Each finger of a gripper is a parallelogram. A driven outer arm moves the jaw, and this passive link keeps the jaw from tilting. Two a year.

Datum: the link's pivot on the palm, x outward, z forward.
- Palm: a 5 mm pin across a slot 25.6 mm wide.
- Jaw: a 5 mm pin at x = 8, z = 76 with the finger half open. The jaw's tongue is 14 mm thick and runs from this pin back and outward to the outer arm's pin at x = 27, z = 56.
- From there the link swings 13° inward and 24° outward.
- The gripper's centre line is at x = −17, and the other finger's link mirrors this one across it.

At stall the grip pulls the link lengthwise with 560 N at half open, held in the middle of the pads, and with up to 900 N when the pads' tips shut on something thin. Dust, no oil.

Shut, the jaw's pin comes within 7.3 mm of the centre line and meets its mirror image there. That limits the link to less than 7.3 mm round the pin. I take a 5.5 mm radius, a straight bar 11 mm wide, and 3.6 mm is left between the two.

Across the slot there is plenty of room, so the link is 25 mm wide and stands steady on its pivot, with 0.3 mm to each wall. The front is forked for the jaw's tongue, 14.6 mm apart and from 24 mm behind the pin, because the tongue runs back beside the link.

Each prong is 5.2 mm thick. Beside the pin hole the greatest pull makes 900 / (2 × 5.2 × 5.9) = 15 MPa, and on the pin 17 MPa. PA12 stands both and runs dry on steel, so there are no bushes. The holes are 5.2 mm at the palm and 5.1 mm at the jaw.

Sintering needs no tool for two pieces.

The part in build123d (millimetres):

```python
"""Inner link. Its pivot on the palm lies at x = 17, z = 240; x = 0 is the gripper's centre line."""

import math
from functools import cache
from build123d import *

LEFT = (1, 0, 0)
AFT = (0, 1, 0)
FORE = (0, -1, 0)
SIDES = (-1, 1)


def polar(r, angle):
    return r * math.cos(math.radians(angle)), r * math.sin(math.radians(angle))


def aim(point, way, across=None):
    """A place whose z points along way: for a screw, the seat of its head and the way it comes out."""
    return Location(Plane(origin=point, z_dir=way, x_dir=across))


def boss(places, d, z0, z1, mode=Mode.ADD):
    """Round bosses from z0 to z1 along each place's own z."""
    with Locations(*[p * Pos(0, 0, (z0 + z1) / 2) for p in places]):
        Cylinder(d / 2, z1 - z0, mode=mode)


def bore(places, d, z0, z1):
    boss(places, d, z0, z1, Mode.SUBTRACT)


def block(x, y, z, mode=Mode.ADD, r=0, along=Axis.Z):
    """A block between the given limits, its edges along one axis rounded by r."""
    solid = Solid.make_box(*(abs(b - a) for a, b in (x, y, z)), Plane((min(x), min(y), min(z))))
    add(solid.fillet(r, solid.edges().filter_by(along)) if r else solid, mode=mode)


def pocket(x, y, z, r=0, along=Axis.Z):
    block(x, y, z, Mode.SUBTRACT, r, along)


CRANK_PIVOT, INNER_PIVOT, FINGER_REACH = (36, 220), (17, 240), (8, 76)  # (x, z); both links reach from their pivots by FINGER_REACH
OUTER_TIP, INNER_TIP = (tuple(a + b for a, b in zip(p, FINGER_REACH)) for p in (CRANK_PIVOT, INNER_PIVOT))
PLAN_XZ = Plane((0, 0, 0), x_dir=LEFT, z_dir=FORE)


def pins(*spots):
    return [aim((x, 0, z), AFT) for x, z in spots]


def lever(*eyes):
    """A lever's outline in the fingers' plane, from eye to eye; an eye is (x, z, radius)."""
    with BuildSketch(PLAN_XZ) as sketch:
        for (x0, z0, r0), (x1, z1, r1) in zip(eyes, eyes[1:]):
            along, spread = math.degrees(math.atan2(z1 - z0, x1 - x0)), math.degrees(math.acos((r0 - r1) / math.hypot(x1 - x0, z1 - z0)))
            on = lambda x, z, r, a: (x + polar(r, along + a)[0], z + polar(r, along + a)[1])
            with BuildLine():
                ThreePointArc(*[on(x0, z0, r0, a) for a in (spread, 180, -spread)])
                ThreePointArc(*[on(x1, z1, r1, a) for a in (-spread, 0, spread)])
                for s in SIDES:
                    Line(on(x0, z0, r0, s * spread), on(x1, z1, r1, s * spread))
            make_face()
    return sketch.sketch


@cache
def make_inner_link():
    with BuildPart() as link:
        extrude(lever((*INNER_PIVOT, 5.5), (*INNER_TIP, 5.5)), amount=12.5, both=True)
        pocket((0, 50), (-7.3, 7.3), (INNER_TIP[1] - 24, 340))  # fork for the jaw
        bore(pins(INNER_PIVOT), 5.2, -13, 13)
        bore(pins(INNER_TIP), 5.1, -13, 13)
    return link.part


result = make_inner_link()
```
